- Turned by make-up artists to set colour or brightness, often with greasy fingers; the value is read on a display.
- Datum: the front of the control panel, with z outwards.
- Potentiometer shaft: 6 mm, ending at z 13.5, with a flat that leaves 4.5 mm from z 6.5 on. It turns through 300 degrees against 10 mNm of friction.
- Round the shaft are a threaded bush up to z 3.5 and a nut, 10 mm across flats and 2 mm high. Both should be out of sight.
- A scale is engraved on the panel from a radius of 14.9 mm outwards and must stay visible.
- Room in front of the panel: 36 mm.
- Pull of 50 N. Two per product, 600 a year.

Friction is low: at a 10 mm radius, 10 mNm needs 1 N at the rim. So a knob 20 mm across and 18 mm long is easy to turn, and it leaves the scale free by almost 5 mm.

It is turned from aluminium 6061-T6 and anodised black. At 600 a year this needs no mould. The side tapers to 18 mm at the face, and the edges are broken. It has no pointer, because the display gives the value.

A recess 14 mm across and 4 mm deep hides the nut, which is 11.5 mm over its corners. With the knob 1 mm off the panel, the recess's floor is at z 5, clear of the bush.

The 6 mm bore is 14.5 mm deep, 2 mm more than the shaft enters. An M3 set screw 9 mm from the knob's back meets the middle of the flat, which takes the torque. Against the 50 N pull there is only the screw's grip, so that is to be tested.

CAD program (OpenSCAD, mm):

```openscad
// Knob. Here z 0 is the knob's back, 1 mm in front of the control panel.

$fn = 96;

M3 = 3;
KNOB_D = 20;
KNOB_FACE = 18;
KNOB_L = 18;
KNOB_EDGE = 0.8;
KNOB_BREAK = 0.3;
RECESS_D = 14;
RECESS_L = 4;
BORE_D = 6;
BORE_L = 14.5;
SET_SCREW_Z = 9;

module knob() {
    difference() {
        rotate_extrude()
            polygon([
                [RECESS_D / 2, 0], [KNOB_D / 2 - KNOB_BREAK, 0], [KNOB_D / 2, KNOB_BREAK],
                [KNOB_FACE / 2, KNOB_L - KNOB_EDGE], [KNOB_FACE / 2 - KNOB_EDGE, KNOB_L], [0, KNOB_L],
                [0, BORE_L + BORE_D / 2 / tan(70)], [BORE_D / 2, BORE_L], [BORE_D / 2, RECESS_L],
                [RECESS_D / 2, RECESS_L],
            ]);
        set_screw();
    }
}

// for the set screw
module set_screw() {
    translate([0, 0, SET_SCREW_Z])
        rotate([0, 90, 0])
            cylinder(d = M3, h = KNOB_D / 2);
}

knob();
```
